- Datum: the wheel's axis and mid-plane; plus is outward.
- Job: joins a rubber tyre to a small robot's drive axle.
- Axle: 3 mm steel, ending at +1.95 mm. Its last 10 mm have a flat, 2.5 mm across. Torque 0.13 N m.
- Inboard: a fixed plate at −9.9 mm takes the wheel's inward thrust, with 0.15 mm of play. Screw heads on it reach −8.25 mm, 17.7 mm from the axis; the tyre must never touch them.
- Tyre: bore 31.5 mm. Its inner lip, down to 29.2 mm across, faces outward at −6 mm and carries four lugs, 3.9 wide and 2.4 mm deep. Its outer bead has a 33 mm bore, from +5 to +7.5 mm. Midway between the lugs, four 25° pockets open behind the bead, up to 35.5 mm across.
- Hands push the wheel inward with 50 N.
- Fitted by hand, in dry rooms. 3,000 a year.

The tyre has to be locked in both directions, so the shape starts there. The drum is 32.2 mm across, 0.7 mm over the tyre's bore. Its rim at −6 mm stops the inner lip. Four barbs, 35.5 mm across, stand behind the bead and overlap it by 1.25 mm, so a push can't slide the tyre onto the screws. Their 30° ramps let it snap on. Notches in the rim take the lugs and the torque.

PA6 is tough enough for barbs and a press fit. Moulding gives all this in one piece, with 0.75° of draft on the drum and walls of 1.2 to 1.6 mm, down to 0.9 mm at the drum's rim and up to 2.1 mm behind the bore's flat.

The bore is a 3.02 mm guide, and only its last 4 mm, at 2.9 mm, grip the axle. That keeps the pressing force within reach of a hand. A flat inside takes the axle's torque. The bore's floor sets the depth, and a 1 mm hole lets the air out. The 6.2 mm boss reaches −9.75 mm and takes the thrust.

CAD program (build123d, mm):

```python
"""Hub. Its boss reaches the cover plate and takes the wheel's inward thrust; the flat in its bore takes the torque."""

import math
from build123d import *

UP = (Align.CENTER, Align.CENTER, Align.MIN)
BOARD_T = 1.6
TUBE = 15
MOTOR_BAY, GEAR_BAY = 25, 12
SIDE_X = TUBE / 2 + MOTOR_BAY
COVER_X = SIDE_X + BOARD_T + GEAR_BAY
COVER_T = 2
WHEEL_W = 15
WIDTH = 131
SHAFT_D = 3
AXLE_L = 37
PRESS_D = 2.96
LEAD_IN = 0.3
SLIP_D = 3.02  # in the mouth of the wheel's boss, where it guides the axle
WHITE_W = 6
RED_W = 7.7
AXLE_SEAT = 17
FLAT_ACROSS, FLAT_L = 2.5, 10  # the wheel's seat is a 3 mm D-shaft
RING_T = 2
END_PLAY = GEAR_BAY - RED_W - 2 * RING_T
WHITE_X = COVER_X - END_PLAY / 2 - WHITE_W
AXLE_X, BOSS_X = WHITE_X - AXLE_SEAT, COVER_X + COVER_T + END_PLAY / 2
WHEEL_X = (WIDTH - WHEEL_W) / 2
FLANGE_D, DRUM_D, DISH_D, DISH_DEPTH, HUB_BOSS_D, HUB_WALL, DRAFT = 33, 32.2, 18, 6.5, 6.2, 1.5, 0.75
DRUM_WALL, LIP_W, KEYS, KEY_W, KEY_H = 1.2, 1.5, 4, 4, 2.5
FLANGE_W, BARB_D, BARB_ARC, BARB_LAND, BARB_RAMP, BARB_R = 2.5, 35.5, 24, 0.5, 30, 0.4  # barbs behind the flange keep the tyre from sliding inward
FLANGE_BACK = WHEEL_W / 2 - FLANGE_W
BOSS_FACE, BORE_FLOOR, VENT_D = BOSS_X - WHEEL_X, AXLE_X + AXLE_L - WHEEL_X, 1  # the wheel is pressed on until the axle meets this floor
GRIP_D = 2.9
GRIP_L = 4


def press_bore(d, length, *beyond):
    """A bore up from z = 0 with a lead-in. beyond: radius and height of the corners where it goes on."""
    with BuildPart() as bore:
        with BuildSketch(Plane.XZ):
            corners = [(d / 2 + LEAD_IN / 2, 0), (d / 2, LEAD_IN), (d / 2, length), *beyond]
            Polygon((0, 0), *corners, (0, corners[-1][1]), align=None)
        revolve(axis=Axis.Z)
    return bore.part


def notches(play=0):
    """The tyre's lugs sit in these notches in the drum's rim."""
    with BuildPart() as keys:
        with Locations((0, 0, LIP_W - WHEEL_W / 2)):
            with PolarLocations(DRUM_D / 2, KEYS):
                Box(2 * (HUB_WALL - play), KEY_W - play, KEY_H - play, align=UP)
    return keys.part


def barbs(play=0):
    """They stand on the drum, midway between its notches, and sit in pockets of the tyre. play is in degrees."""
    root, flange, tip = (DRUM_D - DRUM_WALL) / 2, FLANGE_D / 2, BARB_D / 2
    land, over = FLANGE_BACK - BARB_LAND, FLANGE_BACK + BARB_R
    foot = land - (tip - root) / math.tan(math.radians(BARB_RAMP))
    with BuildPart() as catches:
        with BuildPart(mode=Mode.PRIVATE) as barb:
            with BuildSketch(Plane.XZ):
                with BuildLine():
                    Polyline((flange, over), (root, over), (root, foot), (tip, land), (tip, FLANGE_BACK), (flange + BARB_R, FLANGE_BACK))
                    TangentArc((flange + BARB_R, FLANGE_BACK), (flange, over), tangent=(-1, 0))
                make_face()
            revolve(axis=Axis.Z, revolution_arc=BARB_ARC + play)
        with PolarLocations(0, KEYS, start_angle=(360 / KEYS - BARB_ARC - play) / 2):
            add(barb.part)
    return catches.part


top, lean = WHEEL_W / 2, math.tan(math.radians(DRAFT))
under, floor, rim, cap, boss = top - HUB_WALL, top - DISH_DEPTH, LIP_W - top, BORE_FLOOR + HUB_WALL, HUB_BOSS_D / 2
drum_in, dish_out, web, taper = DRUM_D / 2 - DRUM_WALL, DISH_D / 2 + HUB_WALL, floor - HUB_WALL, lean * (under - rim)
depth, flat, ramp = BORE_FLOOR - BOSS_FACE, FLAT_ACROSS - SHAFT_D + PRESS_D / 2, BORE_FLOOR - FLAT_L + LEAD_IN
with BuildPart() as hub:
    with BuildSketch(Plane.XZ) as section:
        Polygon((0, cap), (0, BOSS_FACE), (boss - lean * (web - BOSS_FACE), BOSS_FACE), (boss, web), (dish_out - 4 * lean * DISH_DEPTH, web), (dish_out, under),
                (drum_in, under), (drum_in + taper, rim), (DRUM_D / 2 - taper, rim), (DRUM_D / 2, FLANGE_BACK), (FLANGE_D / 2, FLANGE_BACK), (FLANGE_D / 2, top),
                (DISH_D / 2, top), (DISH_D / 2 - 4 * lean * DISH_DEPTH, floor), (boss, floor), (boss - 4 * lean * (cap - floor), cap), align=None)
        corner = lambda *at: section.vertices().sort_by_distance(at)[0]
        fillet(corner(DISH_D / 2, top), 2)
        fillet([corner(DISH_D / 2, floor), corner(boss, cap)], 1)
        fillet(corner(dish_out, web), 2.2)
        fillet([corner(dish_out, under), corner(drum_in, under), corner(boss, web), corner(boss, floor), corner(FLANGE_D / 2, top)], 0.4)
    revolve(axis=Axis.Z)
    add(notches(), mode=Mode.SUBTRACT)
    add(barbs())
    with Locations((0, 0, BOSS_FACE)):
        grip = (GRIP_D / 2, depth - GRIP_L), (GRIP_D / 2, depth)
        add(press_bore(SLIP_D, depth - GRIP_L - LEAD_IN, *grip, (VENT_D / 2, depth), (VENT_D / 2, depth + HUB_WALL)), mode=Mode.SUBTRACT)
    with BuildSketch(Plane.XZ):
        Polygon(((SLIP_D + LEAD_IN) / 2, ramp), ((SLIP_D + LEAD_IN) / 2, BORE_FLOOR), (flat, BORE_FLOOR), (flat, ramp + 1), align=None)
    extrude(amount=SHAFT_D / 2, both=True)

result = hub.part
```
